Where a robot arm's first joint turns on its foot, we want a coloured band that shows people where the arm moves. It also hides a machined surface.

Heights are above the foot's underside. The foot ends in a plain cylinder, 150 mm in diameter, from 85 to 121 mm. Just below 85 mm the foot is 154 mm across, which forms a ledge. The turning link begins at 122 mm and is 160 mm across; the band must not touch it. The outline should run smoothly from foot to link. The band goes on from above before the link is fitted, and stays with the foot. It carries no load, but gets coolant, wiping and the odd knock. 60 a year.

The ring only has to fill a gap neatly, 60 times a year, so a mould is out of the question and turning it from thick tube would waste most of the material. I have it sintered in PA12, which takes knocks and coolant, and painted in the signal colour.

Its outside is a plain cone from 154 mm at the ledge to 160 mm at the top, which meets both neighbours flush. It stands 36 mm high, on the ledge, and ends level with the foot's cylinder, 1 mm below the turning link.

The bore is 150.4 mm. The 0.2 mm all round takes up the printed part's scatter and leaves room for adhesive, which holds the ring without screws. The wall is then 1.8 mm at the bottom and 4.8 mm at the top. Since it goes on from above, it can be one closed ring with no seam.

The model, in build123d:

```python
"""Base ring."""

from build123d import *

SHOULDER_H = 245
GAP = 1
J1_MOUTH = 123
SHOULDER_R = 80
BASE_RING = (85, 150, 154)


def outline(points):
    """A face through points; a third number chamfers that corner."""
    corners = []
    for k, p in enumerate(points):
        here = Vector(p[:2])
        corners += [here + (Vector(q[:2]) - here).normalized() * p[2] for q in (points[k - 1], points[(k + 1) % len(points)])] if p[2:] else [here]
    face = Face(Wire.make_polygon(corners))
    return face if face.normal_at().Z > 0 else -face


def turn(points, mode=Mode.ADD, at=Location()):
    """Revolves a section of (diameter, z[, chamfer]) about z."""
    add(at * Solid.revolve(Plane.XZ * outline([(p[0] / 2, *p[1:]) for p in points]), 360, Axis.Z), mode=mode)


BASE_TOP = SHOULDER_H - J1_MOUTH - GAP

z, bore, d = BASE_RING
with BuildPart() as part:
    turn([(bore + 0.4, z), (d, z), (2 * SHOULDER_R, BASE_TOP), (bore + 0.4, BASE_TOP)])

result = part.part
```
